The floor of a relay socket shuts its housing, carries live bars (so V-0) and hangs on a 35 mm rail with 1 mm lips, under pushes of 80 N; 300,000 are needed a year. Taking x from the coil end, y from the centreline and z from the foot, the housing's opening spans x 1 to 76.9 and is 25.1 mm wide at z 7.7, with side windows 4 x 2.4 mm at x 9.3 and 69.6 (sill z 1.8) and x 49 (sill z 5.3); the rail's lips lie on z 3.5 between x 15.5 and 51. Three contact bars 3 mm wide lie at z 5.1 and two coil bars at z 12.3, wire clamps stop at z 8.2 (x 74.15, y 0 and ±9) and z 13.2 (x 6.25, y ±9), and a sprung latch 13 mm wide, 16 mm over its runners, slides 2.5 mm along x below z 3.5. Round the two panel screws, columns of the housing 5.3 mm wide pass through the floor at x 38, from each side in to y ±9.1. Two inserts carry the other contact bars, and the lower one rests on z 7.7 between x 38.5 and 68.

The piece is a tray, injection moulded in V-0 glass-filled polyamide, with ribs and posts on the core side. Over the rail its floor is 1.6 mm thick, between the rail's face at z 3.5 and the bars at z 5.1.

Two hooks, each 5 mm wide, reach 1.6 mm into the rail recess. Their roots slope at 45 degrees, so when the sprung latch draws the rail against them the lip rides up and is wedged against two bumps 0.4 mm proud. That removes rattle at the cost of a slight tilt.

Ribs 1 mm thick part the contact bars, and cross-shaped posts stop the clamps. At the coil end, walls lift the coil bars to z 12.3. Open grooves guide the latch's runners, and a lug between them takes its spring.

Six ramped catches snap into the windows, so no screws are needed. The pair at x 69.6 stands 0.5 mm proud and the others 0.65 mm, because the housing's wall is stiffest there, under the tiers of terminals.

The part in FreeCAD (millimetres):

```python
"""Base. A tray that shuts the housing, hangs on the rail and guides the latch."""

import FreeCAD as App
import Part
from FreeCAD import Vector
from math import radians, tan

LENGTH, WIDTH = 79, 27
DECK, TOWER = 29, 51
TIER_STEP, TIER_RISE = 9, 18.5
FACES = [LENGTH - tier * TIER_STEP for tier in range(3)]
TOPS = [24 + tier * TIER_RISE for tier in range(3)]
STEP = 2.5
CHANNEL_DEPTH = 1.1
POLE_PITCH = 9
DRAFT = 0.5
SLOPE = tan(radians(DRAFT))
WALL = 1.2
RIB = 1
CAP = 1.3
PLAY = 0.1
WINDOW_LENGTH, WINDOW_HEIGHT = 4, 2.4
WINDOW_SILLS = [(9.3, 1.8), (49, 5.3), (69.6, 1.8)]
CATCH_PROUD, CATCH_LAND = [0.65, 0.65, 0.5], 1.1  # lower under the tiers, where the housing's wall is stiffest
CATCH_PLAY = 0.2  # to its window, so that every catch snaps in
FIXING_X = 38
FIXING_PITCH = 23.5
FOOT = 5.3
RAIL_RECESS, RAIL_FLOOR = 35.5, 3.5
RAIL_START = TOWER - RAIL_RECESS
HOOK = [(0, 0.2), (0, 2.35), (-0.7, 1.65), (-1.7, 1.45), (-1.7, 0.7)]
HOOK_INNER, HOOK_WIDTH = 5.4, 5
BUMP_X, BUMP_PROUD, BUMP_RADIUS, BUMP_WIDTH = 48.1, 0.4, 2, 2
COIL_ROW, BLADE_PITCH = 28.75, 6.6
MODULE_ROW = 17
BAR_WIDTH = 3
FLOORS = [5.1, 8.7, 12.3]  # the three layers of bars lie on base, middle insert and upper insert
COIL_HEEL = 12.5
COIL_BRIDGE = (20.7, 23.4)
CAGE = 1.21
CAGE_BEND = 0.61
CAGE_BACK = 2.3
CAGE_FRONT = 2.6
CAGE_OPEN = 3.1
APRON_ROOT = CAGE_FRONT - CAGE - CAGE_BEND
TONGUE_DOWN, SCREW_IN = 11.5, 3.75  # from the top to the tongue's underside; from the channel's floor to the screw
POCKET_FRONT = 2.65
POCKET_BACK = 4.2
POCKET_WIDTH = 6.2
SCREWS_X = [face - CHANNEL_DEPTH - SCREW_IN for face in FACES]
COIL_X = STEP + SCREW_IN
CEILING = 16.5
PLATE = 1
END_WALL = 1
RIM_TOP = FLOORS[1] - PLATE
LANE_STARTS, LANE_TOPS = [31.5, 38.5, 44.1], [RIM_TOP, FLOORS[2] - PLATE, CEILING - 2 * PLAY]  # of the ribs beside each layer of bars
LATCH_WIDTH = 13
LATCH_TOP = RAIL_FLOOR - 1.5 * PLAY
RUNNER_SPAN = 16
RUNNER_FOOT = 1.7
LUG_END, LUG_WIDTH, LUG_FOOT = 3.1, 4.4, 1.65
POLES = (-1, 0, 1)
TERMINALS = {}
for tier, function in enumerate((1, 4, 2)):
    for side in POLES:
        TERMINALS[f"{side + 2}{function}"] = App.Placement(
            Vector(SCREWS_X[tier], side * POLE_PITCH, TOPS[tier] - TONGUE_DOWN), App.Rotation())
for mark, side in (("A1", -1), ("A2", 1)):
    TERMINALS[mark] = App.Placement(
        Vector(COIL_X, side * POLE_PITCH, DECK - TONGUE_DOWN), App.Rotation(Vector(0, 0, 1), 180))


def prism(points, along):
    """A polygon, extruded along a vector."""
    return Part.Face(Part.makePolygon(points + points[:1])).extrude(along)


def frustum(size, height, taper):
    """A block that stands on z = 0 and narrows to this size."""
    spread = height * tan(radians(taper))
    x, y = size[0] / 2, size[1] / 2
    block = Part.makeWedge(-x - spread, 0, -y - spread, -y, -x,
                           x + spread, height, y + spread, y, x)
    return block.rotated(Vector(0, 0, 0), Vector(1, 0, 0), 90)


def drafted(x0, x1, y, width, tip, root=0):
    """A rib, post or core that has these sizes at the height of its tip and widens toward its root."""
    block = frustum((x1 - x0, width), abs(tip - root), DRAFT)
    if tip < root:
        block = block.rotated(Vector(0, 0, 0), Vector(1, 0, 0), 180)
    return block.translated(Vector((x0 + x1) / 2, y, root))


def inner_width(z):
    return 2 * POLE_PITCH + POCKET_WIDTH + 2 * (TOPS[2] - CAP - z) * SLOPE


def inner_end(z):
    return SCREWS_X[0] + POCKET_FRONT + (TOPS[0] - CAP - z) * SLOPE


def fixing_columns(across, tip, root):
    """Round-backed columns about the two panel screws."""
    y = -FIXING_PITCH / 2
    r_tip = across / 2
    r_root = r_tip + (root - tip) * SLOPE
    back = Part.makeCone(r_tip, r_root, root - tip, Vector(FIXING_X, y, tip), Vector(0, 0, 1), 180)
    flanks = prism([Vector(FIXING_X - r_tip, y, tip), Vector(FIXING_X + r_tip, y, tip),
                    Vector(FIXING_X + r_root, y, root), Vector(FIXING_X - r_root, y, root)],
                   Vector(0, FIXING_PITCH - WIDTH, 0))
    column = back.fuse(flanks)
    return [column, column.mirror(Vector(0, 0, 0), Vector(0, 1, 0))]


def cage_post(place, floor):
    """Cross-shaped post that an open cage stops on, behind its apron"""
    top, foot = -CAGE_OPEN - CAGE, floor - place.Base.z
    post = drafted(PLAY - CAGE_BACK, APRON_ROOT - PLAY, 0, RIB, top, foot).fuse(
        drafted(-RIB, 0, 0, BAR_WIDTH, top, foot)).removeSplitter()
    return post.transformed(place.toMatrix())


def tier_supports(tier):
    """The posts under one tier's cages, and ribs that give each bar a lane and carry the next layer"""
    floor, top, end = FLOORS[tier], LANE_TOPS[tier], SCREWS_X[tier] - POCKET_BACK - RIB - 3 * PLAY
    beside = (BAR_WIDTH + RIB) / 2 + 1.5 * PLAY
    supports = [cage_post(place, floor) for place in list(TERMINALS.values())[3 * tier:3 * tier + 3]]
    for side in (-1, 1):
        supports += [drafted(LANE_STARTS[tier] + 2 * PLAY, end, side * y, RIB, top, floor)
                     for y in (beside, BLADE_PITCH - beside)]
        if tier:
            supports.append(drafted(LANE_STARTS[2] + 2 * PLAY, end, side * (POLE_PITCH + beside + PLAY), RIB, top, floor))
    return supports


def latch_grooves():
    """Grooves for the latch's runners, open at both ends"""
    grooves = frustum((LATCH_TOP - RUNNER_FOOT + 3 * PLAY, RUNNER_SPAN + 3 * PLAY), RAIL_START, DRAFT)
    grooves = grooves.rotated(Vector(0, 0, 0), Vector(0, 1, 0), 90)
    grooves = grooves.translated(Vector(0, 0, (RUNNER_FOOT + LATCH_TOP) / 2))
    between = LATCH_WIDTH - 2 * WALL
    return grooves.cut(Part.makeBox(2 * LENGTH, between, RIM_TOP, Vector(-LENGTH, -between / 2, 0)))


start, end, width = END_WALL + PLAY, inner_end(RIM_TOP) - 2 * PLAY, inner_width(RIM_TOP) - 2 * PLAY
base = drafted(start, end, 0, width, RIM_TOP)
base = base.cut([drafted(start + WALL, LENGTH, 0, width - 2 * WALL, FLOORS[0], RIM_TOP),
                 drafted(RAIL_START, TOWER, 0, WIDTH, RAIL_FLOOR)]
                + fixing_columns(FOOT + 4 * PLAY, 0, CEILING))

# latch guide with the spring's lug
base = base.cut(drafted(0, RAIL_START, 0, LATCH_WIDTH + 3 * PLAY, RAIL_FLOOR)).removeSplitter()
base = base.cut(latch_grooves())
base = base.fuse(drafted(start + PLAY, LUG_END, 0, LUG_WIDTH, LUG_FOOT, RAIL_FLOOR)).removeSplitter()

# coring under both ends
bay = (width - WALL) / 3
cores = [drafted(TOWER + 1.5, end - WALL, side * bay, bay - WALL, RAIL_FLOOR) for side in POLES]
cores += [drafted(start + WALL, RAIL_START - WALL, side * (width / 2 - 1.5 * WALL), WALL, RAIL_FLOOR)
          for side in (-1, 1)]
base = base.cut(cores)

supports = tier_supports(0)
# each coil set has a post under its cage and walls under its bar; a taller wall parts the two
for mark, side in (("A1", -1), ("A2", 1)):
    supports += [cage_post(TERMINALS[mark], FLOORS[0]),
                 drafted(COIL_X + RIB / 2, COIL_HEEL, side * POLE_PITCH, WALL, FLOORS[2], FLOORS[0]),
                 drafted(MODULE_ROW, COIL_ROW, side * BLADE_PITCH, RIB, FLOORS[2], FLOORS[0])]
supports += [drafted(COIL_BRIDGE[0] - RIB / 2, COIL_BRIDGE[0] + RIB / 2, 0, 2 * BLADE_PITCH, FLOORS[2], FLOORS[0]),
             drafted(MODULE_ROW - RIB, COIL_BRIDGE[1] + 2 * RIB, 0, RIB, LANE_TOPS[2], FLOORS[0])]
base = base.fuse(supports).removeSplitter()

# bump, rail hook and three catches
bump = Part.makeCylinder(BUMP_RADIUS, BUMP_WIDTH,
                         Vector(BUMP_X, -width / 2, RAIL_FLOOR - BUMP_PROUD + BUMP_RADIUS), Vector(0, 1, 0))
bump = bump.common(Part.makeBox(4 * BUMP_RADIUS, 2 * BUMP_WIDTH, RAIL_FLOOR,
                                Vector(BUMP_X - 2 * BUMP_RADIUS, -width / 2 - BUMP_WIDTH / 2, 0)))
hook = prism([Vector(TOWER + PLAY + x, -HOOK_INNER, z) for x, z in HOOK], Vector(0, -HOOK_WIDTH, 0))
near = [bump, hook]
reach = WINDOW_LENGTH / 2 - CATCH_PLAY
for (x, sill), proud in zip(WINDOW_SILLS, CATCH_PROUD):
    profile = [(0, CATCH_PLAY), (0, WINDOW_HEIGHT - PLAY), (-proud, CATCH_LAND), (-proud, CATCH_PLAY)]
    near.append(prism([Vector(x - reach, y - width / 2, sill + z) for y, z in profile], Vector(2 * reach, 0, 0)))
far = [shape.mirror(Vector(0, 0, 0), Vector(0, 1, 0)) for shape in near]
base = base.fuse(near + far).removeSplitter()

result = base
Part.show(result)
```
